Six cables rise out of a robot's base through a curved slot in its rotating iron disc. I need something that grips them there and keeps dust out of the base.

Datum is the disc's axis. The slot is as cast, 20 mm wide along a circle of 112 mm radius, with round ends centred at ±23°, and 29 mm deep. The cables stand on that circle at -17.5°, -10.5°, -3.5°, 3.5°, 10.5° and 17.5°; their diameters are 7.5, 6.5, 7.5, 6.5, 8 and 8 mm. They arrive with connectors fitted, so nothing can be threaded over them. A plate screwed over the slot's top has its own cable slots, open toward the axis.

Dry shop air, 5 to 40 °C, some grease. The cables flex below the disc all day. 300 a year.

The slot is rough from the mould and the cables are finished, so the part must be soft, oversize and open to the side. Nitrile stands the grease. It is laser-cut from 8 mm sheet, which needs no mould at 300 a year.

The outline follows the slot but is 23 mm wide, 15% over, with ends rounded to suit. That leaves 1.5 mm of squeeze all round, which takes up the casting's variation and holds the piece by friction.

Each hole has its cable's own diameter, so the squeeze closes it on the jacket. The holes are about 13.7 mm apart, which leaves 5.7 mm of rubber between the two largest. A 0.4 mm slit runs from each hole to the outer edge. The plate above opens toward the axis, so a cable can't slip out of both the same way.

The part in CadQuery (millimetres):

```python
"""Harness grommet."""

import math
import cadquery as cq

SLOT_R, SLOT_WIDE, SLOT_ANGLE = 112, 20, 23  # the harness rises here
TRUNK = 8
GROMMET_THICK, GROMMET_SQUEEZE, SLIT = 8, 1.15, 0.4
COMB = ((-17.5, 7.5), (-10.5, 6.5), (-3.5, 7.5), (3.5, 6.5), (10.5, TRUNK), (17.5, TRUNK))  # angle and size of each cable


def polar(r, angle, centre=(0, 0)):
    return centre[0] + r * math.cos(math.radians(angle)), centre[1] + r * math.sin(math.radians(angle))


def bent_slot(r, angle, wide):
    """A slot along a circle, so far to either side of its middle."""
    inner, outer = r - wide / 2, r + wide / 2
    return (
        cq.Workplane("XY")
        .moveTo(*polar(outer, -angle))
        .threePointArc((outer, 0), polar(outer, angle))
        .threePointArc(polar(wide / 2, angle + 90, polar(r, angle)), polar(inner, angle))
        .threePointArc((inner, 0), polar(inner, -angle))
        .threePointArc(polar(wide / 2, -angle - 90, polar(r, -angle)), polar(outer, -angle))
        .close()
    )


def slit_hole(d, angle):
    """A cable's hole in a grommet, with the slit that it is pushed in by."""
    slit = cq.Workplane("XY").moveTo(SLOT_R + SLOT_WIDE / 2, 0).rect(SLOT_WIDE, SLIT).extrude(GROMMET_THICK)
    return (
        cq.Workplane("XY")
        .moveTo(SLOT_R, 0)
        .circle(d / 2)
        .extrude(GROMMET_THICK)
        .union(slit)
        .rotate((0, 0, 0), (0, 0, 1), angle)
    )


def harness_grommet():
    """Grips the cables where they rise through the disc, and keeps dust out of the base"""
    grommet = bent_slot(SLOT_R, SLOT_ANGLE, SLOT_WIDE * GROMMET_SQUEEZE).extrude(GROMMET_THICK)
    for angle, d in COMB:
        grommet = grommet.cut(slit_hole(d, angle))
    return grommet


result = harness_grommet()
```
